- Rail and frame of a table-top camera slider; 500 a year, used dry indoors.
- Datum: the centre of a 38.1 mm square envelope, and the drive end.
- A carriage rides on two upright edges. Its slots are 2.5 and 3.1 mm wide and 3.6 mm deep, centred 17.9 mm each side, with roots 19.05 mm up and R0.8 in the root corners. A hook with an R2 inside corner reaches 4.2 mm in under one lower edge, 19.35 mm down.
- A 33 mm square tensioner slides inside, and 29 mm pulleys turn there.
- The drive axis crosses 19.05 mm from the end: a 12.7 mm bearing in one side, an 11.5 mm coupler through the other.
- End-fitting screws sit 604 mm from the drive end; length 615 mm at most.
- Both sides and the base carry 12.7 mm bores at 19.05 mm pitch, with 6-32 clearance on 19.56 and 38.1 mm circles.
- Load: 10 N at mid-length.

The slots, the hook and the sliding tensioner all want one constant section, so this is a 6063-T6 extrusion, sawn to 609.6 mm and drilled.

It is a U, open at the top. The 2.3 mm walls leave 0.1 mm a side in the tighter slot, and the 33.5 mm inside leaves the tensioner 0.25 mm a side. The lower corners have R2.3, which clears the hook's R2, and the wall tips are rounded to R0.8.

Neighbouring 19.56 mm circles at 19.05 mm pitch put two holes only 0.5 mm apart. One 4.1 mm hole serves both. Each face has 381 holes, drilled from its own side, and the bearing's bore is reamed.

Stiffness is ample. The undrilled section has about 38,000 mm⁴; counting half of that, 10 N at mid-length sags it about 0.03 mm.

CAD program (CadQuery, mm):

```python
"""Channel, along X and open towards +Z. The origin is the square's centre at mid-length; the drive end is at X = -304.8."""

from math import sqrt
import cadquery as cq

PITCH, BORE, HUB_CIRCLE, CORNER_CIRCLE = 19.05, 12.7, 19.56, 38.1
HUB_R, HUB_SQUARE, CORNER_SQUARE = HUB_CIRCLE / 2, HUB_CIRCLE / sqrt(2), CORNER_CIRCLE / sqrt(2)
CLEAR_D = 3.7
SHARED_D = 4.1
LENGTH, SIDE, WALL, TIP_R, BORES = 609.6, 38.1, 2.3, 0.8, 31
HALF, INSIDE = SIDE / 2, SIDE - 2 * WALL
SIGNS = (-1, 1)


def four(width, height):
    return [(i * width / 2, j * height / 2) for i in SIGNS for j in SIGNS]


UPRIGHT = [(0, s * HUB_R) for s in SIGNS]
BAY = four(CORNER_SQUARE - PITCH, CORNER_SQUARE) + four(PITCH - HUB_SQUARE, HUB_SQUARE)  # between two bores


def along(count, points):
    return [((i - (count - 1) / 2) * PITCH + x, y) for i in range(count) for x, y in points]


def pattern(workplane, depth):
    return (
        workplane
        .pushPoints(along(BORES, [(0, 0)])).circle(BORE / 2)
        .pushPoints(along(BORES + 1, [(0, 0)])).circle(SHARED_D / 2)
        .pushPoints(along(BORES, UPRIGHT) + along(BORES + 1, BAY)).circle(CLEAR_D / 2)
        .extrude(depth)
    )


channel = (
    cq.Workplane("XY")
    .box(LENGTH, SIDE, SIDE)
    .edges("|X and <Z").fillet(WALL)
    .cut(cq.Workplane("XY").box(LENGTH, INSIDE, SIDE).translate((0, 0, WALL)))
    .edges("|X and >Z").fillet(TIP_R)
)

result = (
    channel
    .cut(pattern(cq.Workplane("XZ", origin=(0, HALF, 0)), SIDE))
    .cut(pattern(cq.Workplane("XY", origin=(0, 0, -HALF)), WALL))
)
```
